- Holds three 18650 cells in series on top of a small robot. Cells go in and out by hand and must stay in when it falls over.
- Datum: centre of the deck below, y along the cells.
- Cells: 18.4 mm across, up to 69 long, the middle one reversed.
- At each cell's plus end: a riveted contact stack 1.3 mm high, on a 3 mm eyelet. At its minus end: a conical spring, 0.6 mm wire, that needs at least 1.6 mm and pushes with 3.5 N. Two springs run on into the next bay as links.
- Two 1.6 mm leads leave through one end; one must cross to the other end without touching a cell.
- Deck: two M3 screws at x = ±20, y = 0, heads 8 x 0.7 mm. Other screw heads start at y = ±44.
- A hand may press on the cells with 100 N.
- 2,000 a year.

Inside, 69 + 1.3 + 1.6 makes 71.9 mm, so the end walls stand 72 mm apart and the tray is 75 mm long. Bays at 19.8 mm pitch leave room for 1.2 mm dividers.

Polypropylene bends again and again without cracking, so it can do the holding itself. Lips on the side walls reach 1.1 mm over the outer cells, and four 0.6 mm nibs on the dividers hold the middle one. Windows in the floor let the mould form these undercuts from below. Slides at the two ends make the eyelet holes, link slots and lead holes.

The rim is 19 mm high and a cell's top is at 20.4, so a hand presses cells onto the floor and not on the lips. The deck screws lie right under the outer cells. Their heads sit in pockets, 0.3 mm below the top of the 2 mm floor. The crossing lead lies in a groove 1.3 mm deep. Small ramps above the plus contacts lift a cell's button over their rims.

The tray takes a cell either way round. One cell put in the wrong way round is charged by the other two, and three of them feed the robot 11.1 V backwards. So each bay has a + and a − in its floor, 5 mm across and sunk 0.3 mm, where the cells don't rub on them: the + at y = 15 in the outer bays and at y = -15 in the middle one, the − at the other end. In an empty bay the spring is 10.5 mm long and reaches to 25.5 mm from the middle, so it hides neither mark.

CAD program (FreeCAD, mm):

```python
"""Cell holder."""

import math
import FreeCAD as App
import Part
from FreeCAD import Vector

SIGNS = (-1, 1)
HOLDER_BOLTS = [(i * 20, 0) for i in SIGNS]
CELL_D = 18.4
CELL_PITCH, CONTACT_Z = 19.8, 10.7
HOLDER_W, HOLDER_L, HOLDER_H, HOLDER_SIDE_H, HOLDER_CORNER, HOLDER_EDGE = 61, 75, 19, 10.7, 7, 0.8
HOLDER_FLOOR, HOLDER_END_T, HOLDER_SIDE_T, HOLDER_DRAFT, HOLDER_ROOT, HOLDER_GUSSET = 2, 1.5, 1.25, 0.6, 0.4, 2
LIP_H, LIP_TIP_T, LIP_FROM, LIP_TO, LIP_REACH = 16.2, 0.6, 9.5, 31, 1.1  # the lips lie on the outer cells
NIB_Z, NIB_FROM, NIB_TO, NIB_REACH = 14.5, 29.5, 32, 0.6  # four nibs on the dividers lie on the middle cell
WINDOW_W, NIB_WINDOW_W = 3.2, 2.5  # windows in the floor under lips and nibs
DIVIDER_T, DIVIDER_H, DIVIDER_END_H, DIVIDER_RAMP = 1.2, 11, 17.5, (21.5, 33.5)
EJECTOR_D, EJECTOR_DEPTH, EJECTOR_Y = 5, 0.1, 21
MARK_L, MARK_W, MARK_DEPTH, MARK_Y = 5, 1, 0.3, 15  # the + and − sunk in each bay's floor, clear of the free springs
EYELET_HOLE = 3.1
RECESS_D = 8
RECESS_DEPTH = 0.4
LINK_SLOT_W, LINK_SLOT_H, LINK_SLOT_DEPTH = 2, 8, 3.2
LINK_GAP = 1.2  # between divider and end wall, where a link is dropped in
WIRE_HOLE_D, WIRE_HOLE_XS, WIRE_HOLE_Z = 2.5, (6.7, 12.2), 4
WAY_W, WAY_DEPTH, WAY_X, WAY_BEND, WAY_END = 1.6, 1.3, 8, 5, 26  # the groove in the floor that grips the black wire
ARCH_W, ARCH_L, ARCH_H = 6, 3, 4.5  # its way under the divider on the -x side
CONTACT_D = 8.4
RAMP_W, RAMP_L, RAMP_H = 4, 2.5, 0.25  # on the wall above each plus contact, to lift a cell's button over its rim
SPRING_WIRE = 0.6
SPRING_BASE_R = 5.2
CRADLE_W, CRADLE_T = 9, 0.8  # the seat under a link spring's base turn
HEAD_SEAT_T = 1
HEAD_POCKET_D = 8.4
HOLDER_HOLE = 3.2


def slope(length, angle):
    return length * math.tan(math.radians(angle))


def row(count, pitch):
    return [(k - (count - 1) / 2) * pitch for k in range(count)]


def xz(points, y=0):
    return [Vector(x, y, z) for x, z in points]


def yz(points, x=0):
    return [Vector(x, y, z) for y, z in points]


def both_sides(half):
    """The half outline and its mirror image, as one closed row of points."""
    return half + [(-x, z) for x, z in half[::-1]]


def half_turn(shape):
    return shape.rotated(Vector(0, 0, 0), Vector(0, 0, 1), 180)


def profile(points, radii={}):
    """A flat face through the points; radii gives the fillet radius by the index of the corner."""
    corners = []
    for k, p in enumerate(points):
        if k in radii:
            u = (points[k - 1] - p).normalize()
            v = (points[(k + 1) % len(points)] - p).normalize()
            half, r = u.getAngle(v) / 2, radii[k]
            middle = p + (u + v).normalize() * (r / math.sin(half) - r)
            corners.append((p + u * (r / math.tan(half)), middle, p + v * (r / math.tan(half))))
        else:
            corners.append((p,))
    edges = []
    for k, corner in enumerate(corners):
        edges.append(Part.LineSegment(corners[k - 1][-1], corner[0]).toShape())
        if len(corner) == 3:
            edges.append(Part.Arc(*corner).toShape())
    return Part.Face(Part.Wire(edges))


def tapered_block(width, length, height, angle):
    """A block centred on the XY plane that narrows upwards."""
    w, l, inset = width / 2, length / 2, slope(height, angle)
    block = Part.makeWedge(-w, 0, -l, inset - l, inset - w, w, height, l, l - inset, w - inset)
    return block.rotated(Vector(0, 0, 0), Vector(1, 0, 0), 90)


SEAT_Y = HOLDER_L / 2 - HOLDER_END_T
WAY_Y = SEAT_Y - slope(CONTACT_Z, HOLDER_DRAFT) - WAY_W / 2
PLUS_SEATS, LINK_SEATS = [(-1, 1), (0, -1), (1, 1)], [(0, 1), (1, -1)]  # as (bay, end)


def wall_seat(bay, end):
    """On the inside of an end wall (end: -1 or 1), in bay -1, 0 or 1; z points into the bay, and y times end is up."""
    return App.Placement(Vector(bay * CELL_PITCH, end * SEAT_Y, CONTACT_Z), App.Rotation(Vector(1, 0, 0), (90 - HOLDER_DRAFT) * end))


def holder_lip_line():
    """The inside of a lip as (x, z): its root on the side wall, its middle and its tip."""
    inner, tip, tip_z = HOLDER_W / 2 - HOLDER_SIDE_T, CELL_PITCH + CELL_D / 2 - LIP_REACH, LIP_H - LIP_TIP_T
    return [(inner, HOLDER_SIDE_H), (inner - (inner - tip) / 4, (HOLDER_SIDE_H + tip_z) / 2), (tip, tip_z)]


def holder_nib_line():
    """A nib as (x, z): its root on the divider, its tip, and its top."""
    face, tip = (CELL_PITCH - DIVIDER_T) / 2 + slope(NIB_Z - HOLDER_FLOOR, HOLDER_DRAFT), CELL_D / 2 - NIB_REACH
    return [(face, NIB_Z - 2 * (face - tip)), (tip, NIB_Z), (tip + 0.05, NIB_Z + 0.3), (face + 0.1, NIB_Z + face - tip)]


def holder_underside_cuts():
    """What the mould reaches from below: the windows under lips and nibs, and the wire's arch."""
    lip, (root, tip, *_) = holder_lip_line(), holder_nib_line()
    cuts = []
    for y in (LIP_FROM, -LIP_TO):
        arc = Part.Arc(*xz(lip, y)).toShape()
        lines = Part.makePolygon(xz([lip[2], (lip[0][0] - WINDOW_W, HOLDER_FLOOR), (lip[0][0] - WINDOW_W - 0.1, 0), (lip[0][0] + slope(HOLDER_SIDE_H, HOLDER_DRAFT), 0), lip[0]], y))
        cuts.append(Part.Face(Part.Wire([arc] + lines.Edges)).extrude(Vector(0, LIP_TO - LIP_FROM, 0)))
    for y in (NIB_FROM, -NIB_TO):
        window = profile(xz([(root[0] + slope(root[1], HOLDER_DRAFT), 0), root, tip, (root[0] - NIB_WINDOW_W, 0)], y))
        cuts.append(window.extrude(Vector(0, NIB_TO - NIB_FROM, 0)))
    cuts += [half_turn(cut) for cut in cuts]
    arch = tapered_block(ARCH_W, ARCH_L, ARCH_H, 3)
    cuts.append(arch.translated(Vector(-CELL_PITCH / 2, ARCH_L / 2 - SEAT_Y - 0.1, 0)))
    return cuts[0].multiFuse(cuts[1:])


def holder_end_cuts():
    """What the slide at the +y end forms."""
    inwards = Vector(0, -1, 0)
    cuts = []
    for x in row(3, CELL_PITCH):
        centre = Vector(x, HOLDER_L / 2, CONTACT_Z)
        cuts.append(Part.makeCylinder(RECESS_D / 2, RECESS_DEPTH, centre, inwards))
        cuts.append(Part.makeCylinder(EYELET_HOLE / 2, HOLDER_END_T + 0.2, centre, inwards))
    for x in WIRE_HOLE_XS:
        cuts.append(Part.makeCylinder(WIRE_HOLE_D / 2, HOLDER_END_T + 0.2, Vector(x, HOLDER_L / 2, WIRE_HOLE_Z), inwards))
    slot = tapered_block(LINK_SLOT_W, LINK_SLOT_H, LINK_SLOT_DEPTH, 1).rotated(Vector(0, 0, 0), Vector(1, 0, 0), 90)
    cuts.append(slot.translated(Vector(-CELL_PITCH / 2, HOLDER_L / 2, CONTACT_Z)))
    return cuts[0].multiFuse(cuts[1:]).removeSplitter()


def holder_tray():
    outer, inner = HOLDER_W / 2, HOLDER_W / 2 - HOLDER_SIDE_T
    foot = outer - slope(HOLDER_SIDE_H, HOLDER_DRAFT)
    lip, nib = holder_lip_line(), holder_nib_line()

    top = (lip[2][0] + 0.8, LIP_H)
    edges = [Part.Arc(*xz(lip, -SEAT_Y)).toShape()]
    edges += Part.makePolygon(xz([lip[2], (lip[2][0] + 0.1, LIP_H), top], -SEAT_Y)).Edges
    edges.append(Part.Arc(*xz([top, (outer - 0.5, (HOLDER_SIDE_H + LIP_H) / 2), (outer, HOLDER_SIDE_H)], -SEAT_Y)).toShape())
    edges.append(Part.LineSegment(*xz([(outer, HOLDER_SIDE_H), lip[0]], -SEAT_Y)).toShape())
    lips = Part.Face(Part.Wire(edges)).extrude(Vector(0, 2 * SEAT_Y, 0))
    side_views = []
    for s in SIGNS:
        side_view = [(s * LIP_FROM, HOLDER_SIDE_H), (s * LIP_TO, HOLDER_SIDE_H), (s * (LIP_TO - 0.6), LIP_H), (s * (LIP_FROM + 0.6), LIP_H)]
        side_views.append(profile(yz(side_view), {2: 2, 3: 2}).extrude(Vector(HOLDER_W, 0, 0)))
    lips = lips.common(side_views[0].fuse(side_views[1]))

    x, t, t_top = CELL_PITCH / 2, DIVIDER_T / 2, DIVIDER_T / 2 - slope(DIVIDER_END_H, HOLDER_DRAFT)
    half = [(3 * t, HOLDER_FLOOR - 0.5), (3 * t, HOLDER_FLOOR), (t, HOLDER_FLOOR), (t_top, HOLDER_FLOOR + DIVIDER_END_H)]
    section = [(x + dx, z) for dx, z in both_sides(half)]
    divider = profile(xz(section, -SEAT_Y - 0.5), {2: HOLDER_ROOT, 5: HOLDER_ROOT}).extrude(Vector(0, 2 * SEAT_Y + 1, 0))
    low, high = DIVIDER_RAMP
    whole = [(HOLDER_L / 2, 0), (HOLDER_L / 2, DIVIDER_END_H), (high, DIVIDER_END_H), (low, DIVIDER_H)]
    slit = [(HOLDER_L / 2, 0), (HOLDER_L / 2, CONTACT_Z), (SEAT_Y - LINK_GAP + 0.1, CONTACT_Z), (SEAT_Y - LINK_GAP, DIVIDER_END_H), *whole[2:]]
    divider = divider.common(profile(yz(whole + [(-y, z) for y, z in slit[::-1]])).extrude(Vector(HOLDER_W, 0, 0)))
    nibs = [profile(xz(nib + [(nib[-1][0], nib[0][1])], y)).extrude(Vector(0, NIB_TO - NIB_FROM, 0)) for y in (NIB_FROM, -NIB_TO)]
    divider = divider.multiFuse(nibs).removeSplitter()

    half = [(foot, 0), (outer, HOLDER_SIDE_H), (outer - 0.15, HOLDER_H)]
    end = profile(xz(both_sides(half)), {2: HOLDER_CORNER, 3: HOLDER_CORNER}).extrude(Vector(0, HOLDER_L / 2, 0))
    rounded = [e for e in end.Edges if e.CenterOfMass.y > HOLDER_L / 2 - 0.01 and e.CenterOfMass.z > 0.01]
    end = end.makeFillet(HOLDER_EDGE, rounded)
    root = (SEAT_Y - slope(CONTACT_Z - HOLDER_FLOOR, HOLDER_DRAFT), HOLDER_FLOOR)
    section = [root, (SEAT_Y - 1, HOLDER_FLOOR), (SEAT_Y - 1, 0), (HOLDER_L / 2, 0), (HOLDER_L / 2, HOLDER_H), (SEAT_Y + slope(HOLDER_H - CONTACT_Z, HOLDER_DRAFT), HOLDER_H)]
    end = end.common(profile(yz(section, -HOLDER_W), {0: HOLDER_ROOT}).extrude(Vector(2 * HOLDER_W, 0, 0)))

    gussets = []
    t, t_top = HOLDER_SIDE_T / 2, HOLDER_SIDE_T / 2 - slope(HOLDER_GUSSET, 3)
    for i in SIGNS:
        x = i * (outer + inner) / 2
        section = [(x + dx, z) for dx, z in both_sides([(t, HOLDER_SIDE_H), (t_top, HOLDER_SIDE_H + HOLDER_GUSSET)])]
        gussets.append(profile(xz(section, SEAT_Y - HOLDER_GUSSET)).extrude(Vector(0, HOLDER_GUSSET + 0.2, 0)))
    hollow = Part.makeCylinder(HOLDER_GUSSET, HOLDER_W + 1, Vector(0, 0, -(HOLDER_W + 1) / 2))
    hollow = hollow.rotated(Vector(0, 0, 0), Vector(0, 1, 0), 90)
    hollow = hollow.translated(Vector(0, SEAT_Y - HOLDER_GUSSET + 0.1, HOLDER_SIDE_H + HOLDER_GUSSET))
    gussets = [gusset.cut(hollow) for gusset in gussets]

    half = [(foot, 0), (outer, HOLDER_SIDE_H), (inner, HOLDER_SIDE_H), (inner - slope(HOLDER_SIDE_H - HOLDER_FLOOR, HOLDER_DRAFT), HOLDER_FLOOR)]
    tray = profile(xz(both_sides(half), -SEAT_Y - 0.5), {3: HOLDER_ROOT, 4: HOLDER_ROOT}).extrude(Vector(0, 2 * SEAT_Y + 1, 0))
    parts = [lips, divider, end] + gussets
    tray = tray.multiFuse(parts + [half_turn(part) for part in parts]).removeSplitter()
    holes = []
    for x, y in HOLDER_BOLTS:
        holes.append(Part.makeCylinder(HOLDER_HOLE / 2, HOLDER_FLOOR + 2, Vector(x, y, -1)))
        holes.append(Part.makeCylinder(HEAD_POCKET_D / 2, HOLDER_H, Vector(x, y, HEAD_SEAT_T)))
    for x in row(3, CELL_PITCH):
        for y in row(2, 2 * EJECTOR_Y):
            holes.append(Part.makeCylinder(EJECTOR_D / 2, EJECTOR_DEPTH, Vector(x, y, HOLDER_FLOOR - EJECTOR_DEPTH)))
    return tray.cut(holes[0].multiFuse(holes[1:])).removeSplitter()


ends, rim = holder_end_cuts(), CONTACT_D / 2 + 0.1

ramp = profile(yz([(rim, -0.2), (rim, 0), (rim + RAMP_H, RAMP_H), (rim + 3 * RAMP_H, RAMP_H), (rim + RAMP_L, 0), (rim + RAMP_L, -0.2)], -RAMP_W / 2))
ramp = ramp.extrude(Vector(RAMP_W, 0, 0))

cradle_h, cradle_y = CONTACT_Z - SPRING_BASE_R + 1, HOLDER_FLOOR / 2 - CONTACT_Z
cradle = both_sides([(CRADLE_W / 2, cradle_y), (CRADLE_W / 2 - slope(cradle_h, 2), cradle_y + cradle_h)])
cradle = profile([Vector(x, y, -0.2) for x, y in cradle]).extrude(Vector(0, 0, CRADLE_T + 0.2))
cradle = cradle.cut(Part.makeCylinder(SPRING_BASE_R + SPRING_WIRE / 2, CRADLE_T + 2, Vector(0, 0, -1)))

features = []
for feature, seats in ((ramp, PLUS_SEATS), (cradle, LINK_SEATS)):
    for bay, end in seats:
        seat = wall_seat(bay, end) * App.Placement(Vector(0, 0, 0), App.Rotation(Vector(0, 0, 1), 90 - 90 * end))
        features.append(feature.transformed(seat.toMatrix()))
holder = holder_tray().multiFuse(features).removeSplitter()

# The black wire crosses the middle bay at the foot of its plus end, and runs on beside the divider on the +x side
w = WAY_W / 2
way = [(-CELL_PITCH / 2, -WAY_Y - w), (WAY_X + w, -WAY_Y - w), (WAY_X + w, WAY_END), (WAY_X - w, WAY_END), (WAY_X - w, -WAY_Y + w), (-CELL_PITCH / 2, -WAY_Y + w)]
way = profile([Vector(x, y, HOLDER_FLOOR - WAY_DEPTH) for x, y in way], {1: WAY_BEND + w, 4: WAY_BEND - w})
holder = holder.cut(way.extrude(Vector(0, 0, WAY_DEPTH + HOLDER_ROOT)))

# Polarity marks: a bar at both ends of each bay, crossed at the plus end
marks = []
for x in row(3, CELL_PITCH):
    for y in row(2, 2 * MARK_Y):
        marks.append(Part.makeBox(MARK_L, MARK_W, MARK_DEPTH, Vector(x - MARK_L / 2, y - MARK_W / 2, HOLDER_FLOOR - MARK_DEPTH)))
for bay, end in PLUS_SEATS:
    marks.append(Part.makeBox(MARK_W, MARK_L, MARK_DEPTH, Vector(bay * CELL_PITCH - MARK_W / 2, end * MARK_Y - MARK_L / 2, HOLDER_FLOOR - MARK_DEPTH)))
holder = holder.cut(marks[0].multiFuse(marks[1:]).removeSplitter())

holder = holder.cut(holder_underside_cuts())
for cut in (ends, half_turn(ends)):
    holder = holder.cut(cut)

result = holder.removeSplitter()
Part.show(result)
```
